A hydraulic arm that lifts wire mesh to a mine roof pivots at its shoulder on this part.

Measured from the middle of the joint, along its axis:
- Two fixed cheeks, each 19 mm thick, begin 100.5 mm out on either side. Their holes are 60.3 mm.
- The arm turns on two bronze bushes, 60 mm long, with a running bore of 60.1 mm, centred 70 mm out on either side. They are greased from the arm.
- The part goes in from one side. At its far end a loose cap 9.5 mm thick, held by an M16 × 40 bolt, keeps it in.
- A stop block on the entry cheek, its face 33.5 mm from the axis, must keep the part from turning.
- Load up to 140 kN across the axis; 60° of slow swing, in grit and water.
- 40 a year.

The bushes wear a soft shaft when grit gets in, so I turn the pin from 42CrMo4, then harden and grind the surface it runs on and zinc plate it.

The shank is 60 mm. Each side carries 70 kN from the bush's middle to the cheek's, 40 mm apart: 2.8 kNm, or 132 MPa in bending. The bushes see 70,000 / (60 × 60) = 19 MPa.

The head is 80 mm across and 10 high. A flat is milled on it 33 mm from the axis, which leaves 0.5 mm to the stop. The shank is 239.5 mm long, 0.4 more than over the cheeks, so the cap tightens on the pin and doesn't clamp the fork. Cheeks thicker than nominal can use up that float, so it is checked at assembly.

The tail tapers by 1.5 mm over 3 mm to find the far cheek. Its M16 thread is 34 mm deep, against the 30.5 that the bolt enters. No grease hole is needed.

The part in CadQuery (millimetres):

```python
"""Shoulder pin."""

import cadquery as cq

T19 = 19.05
PITCH = {3: 0.5, 6: 1, 8: 1.25, 10: 1.5, 12: 1.75, 16: 2, 20: 2.5, 24: 3}
SHOULDER_FORK = 100.5
END_FLOAT = 0.4
PIN_HEAD = 10
HEAD_FLAT = 3
d, grip, bolt = 60, 2 * (SHOULDER_FORK + T19), 16


def tapped(m, z, depth, way=-1):
    """The corners of a blind thread on the axis, from its mouth at z to the drill's point."""
    core, floor = round(m - PITCH[m] + 0.01, 1) / 2, depth + 3 * PITCH[m]
    return [
        (m / 2, z),
        (m / 2, z + way * depth),
        (core, z + way * depth),
        (core, z + way * floor),
        (0, z + way * (floor + core * 0.6)),
    ]


r, top, tail = d / 2, grip / 2, -grip / 2 - END_FLOAT
head, crown = r + PIN_HEAD, top + PIN_HEAD

pin = (
    cq.Workplane("XZ")
    .polyline([
        (0, crown),
        (head - 1, crown),
        (head, crown - 1),
        (head, top),
        (r, top),
        (r, tail + 3),
        (r - 1.5, tail),
        *tapped(bolt, tail, 2 * bolt + 2, 1),
    ])
    .close()
    .revolve(360, (0, 0, 0), (0, 1, 0))
)

head_flat = (
    cq.Workplane("XY")
    .box(PIN_HEAD - HEAD_FLAT, 2 * d, PIN_HEAD, centered=(False, True, False))
    .translate((r + HEAD_FLAT, 0, top))
)

result = pin.cut(head_flat)
```
